We need the cross wall that closes each end of a mobile robot's welded frame box. It ties two side rails, a floor plate and a top plate together, and lets the wiring through.

Heights are from the floor, widths from the robot's centre line. The rails' inner faces are at ±191 mm. The floor plate is 5 mm thick with its top at 30, and has slots 30.2 mm long at ±60 to locate the wall; their width will be cut to suit you. The top plate's underside is at 177. Cable bundles run through at height 140, at ±50 and ±160, in rubber grommets made for 50 mm holes, with rims 56 mm across.

The payload puts up to 2.3 kN on the top plate at this end, close to the rails. At the tail, two 8 mm plates that carry casters are also welded to the wall's outer face, 100 to 108 mm up and from ±140 mm outward. Together they push up with as much as 2.3 kN; arms of the rails stand on them and take their bending. Dry indoor use, 600 a year.

The wall has to fill a 382 x 147 mm opening and stay stiff in its own plane with four large holes in it. A flat plate does that, so it is laser-cut from 5 mm S355, welded in and painted with the frame.

The weakest upright section runs through a cable hole, where 147 − 50 = 97 mm of height remains. If the whole 2.3 kN crossed it as shear, the stress would be 2,300 / (97 · 5) = 4.7 MPa. The narrowest strip is the 191 − 185 = 6 mm between an outer hole and its rail, and the load comes down close by. If the whole 2.3 kN went through one such strip, it would bear 2,300 / (6 · 5) = 77 MPa, under a quarter of the steel's 355 MPa yield. Thickness is therefore a matter of welding and flatness rather than strength. The holes leave 12 mm of plate above them, which keeps the top edge whole for its weld. Beside the rails the grommets' rims leave only 3 mm, so the welds there stop below the outer holes and start again above them.

Two tabs 30 mm wide drop 4 mm into the floor plate's slots. They set the wall's place without measuring and end 1 mm short of the plate's underside, so nothing sticks out below.

The model, in CadQuery:

```python
"""Bulkhead, drawn flat: x runs across the robot from its centre line, and y is the height from the floor."""

import cadquery as cq

TOP = 200
WALL = 4
RECESS_DEEP = 11
CLEARANCE, PLATE, THICK = 25, 5, 8
FLOOR = CLEARANCE + PLATE
FRAME_TOP = TOP - RECESS_DEEP - WALL
FRAME_UNDER = FRAME_TOP - THICK
RAIL_Y = 195
RAIL_T = 8
TAB_L = 30
TAB_H = 4
BULKHEAD_TAB_Y = 60
WAY_Y, WAY_Z, WAY_D = (-160, -50, 50, 160), 140, 50  # cable holes in the bulkheads
SIDES = (1, -1)

wall = (
    cq.Workplane("XY")
    .moveTo(0, FLOOR)
    .rect(2 * RAIL_Y - RAIL_T, FRAME_UNDER - FLOOR, centered=(True, False))
    .pushPoints([(y, WAY_Z) for y in WAY_Y])
    .circle(WAY_D / 2)
    .extrude(PLATE / 2, both=True)
)
tabs = (
    cq.Workplane("XY")
    .pushPoints([(s * BULKHEAD_TAB_Y, FLOOR) for s in SIDES])
    .rect(TAB_L, 2 * TAB_H)
    .extrude(PLATE / 2, both=True)
)

result = wall.union(tabs)
```
